On a satellite's power board, the charge regulators give off about 5 W, and in vacuum no air carries it away. Bring that heat to the floor of the aluminium tray in which the board sits.

The datum is the tray's centre, on its floor. The board's underside is 11.5 mm above the floor. The heat comes out over a patch about 70 x 40 mm, centred at x = 50, y = -50. Pads for the board's screws limit the room to between x = 8 and x = 98, and the tray's wall stands at y = -92. The underside has live solder joints. A soft insulating pad, 2 mm thick when free and 3 W/m K, will lie against it and should be squeezed by a quarter.

The board must still lift out for repair. Four boards fly on the one satellite we build each year.

Soft pad alone could fill the 11.5 mm, but it conducts some fifty times worse than aluminium. So metal fills most of the height, and the pad only takes up the uneven solder side. Squeezed by a quarter, the pad is 1.5 mm thick, which leaves 10 mm for the block.

It is a plain plate of 6061, 76 x 46 x 10 mm. That covers the warm patch with 3 mm to spare all round and stays 4 mm clear of the nearest screw pad.

At 5 W the block drops 5 x 0.010 / (167 x 0.0035) = 0.09 K and the pad 5 x 0.0015 / (3 x 0.0035) = 0.7 K. Both are negligible.

The plate is laser-cut with 3 mm corner radii and tumbled, so no burr can pierce the pad. It is bonded to the tray's floor and needs no holes, and the board lifts off the pad freely.

CAD program (build123d, mm):

```python
"""Heat bridge. The origin is the middle of its underside, which lies on the tray's floor at x = 50, y = -50."""

from build123d import *

HEAT_BRIDGE_L = 76
HEAT_BRIDGE_W = 46
HEAT_BRIDGE_T = 10
Z = Vector(0, 0, 1)


def cut(bores):
    """Takes the holes out of the part that is being built."""
    tools = []
    for b in bores:
        mouth = Plane(b.at, z_dir=b.along)
        if b.depth > b.thread_depth:
            tools.append(Solid.make_cylinder(b.d / 2, b.depth, mouth))
        if b.thread:
            tools.append(Solid.make_cylinder(b.thread / 2, b.thread_depth, mouth))
        if b.sink:
            tools.append(Solid.make_cone(b.sink / 2, b.d / 2, (b.sink - b.d) / 2, mouth))
    add(tools, mode=Mode.SUBTRACT)


def outline(u0, u1, v0, v1, holes=(), windows=(), corner=0, notches=()):
    """A rectangle less notches (u0, u1, v0, v1), windows (u, v, width, length, radius) and holes (u, v, diameter)."""
    with BuildSketch() as sketch:
        with Locations(((u0 + u1) / 2, (v0 + v1) / 2)):
            RectangleRounded(u1 - u0, v1 - v0, corner) if corner else Rectangle(u1 - u0, v1 - v0)
        for a, b, c, d in notches:
            with Locations(((a + b) / 2, (c + d) / 2)):
                Rectangle(b - a, d - c, mode=Mode.SUBTRACT)
        for u, v, w, l, r in windows:
            with Locations((u, v)):
                RectangleRounded(w, l, r, mode=Mode.SUBTRACT) if r else Rectangle(w, l, mode=Mode.SUBTRACT)
        for size in sorted({h[2] for h in holes}):
            with Locations([(u, v) for u, v, d in holes if d == size]):
                Circle(size / 2, mode=Mode.SUBTRACT)
    return sketch.sketch


def centred(w, l, **features):
    return outline(-w / 2, w / 2, -l / 2, l / 2, **features)


thickness = HEAT_BRIDGE_T
sketch = centred(HEAT_BRIDGE_L, HEAT_BRIDGE_W, corner=3)
thickness = thickness
bores = ()

with BuildPart() as piece:
    extrude(sketch, amount=thickness, dir=Z)
    if bores:
        cut(bores)

result = piece.part
```
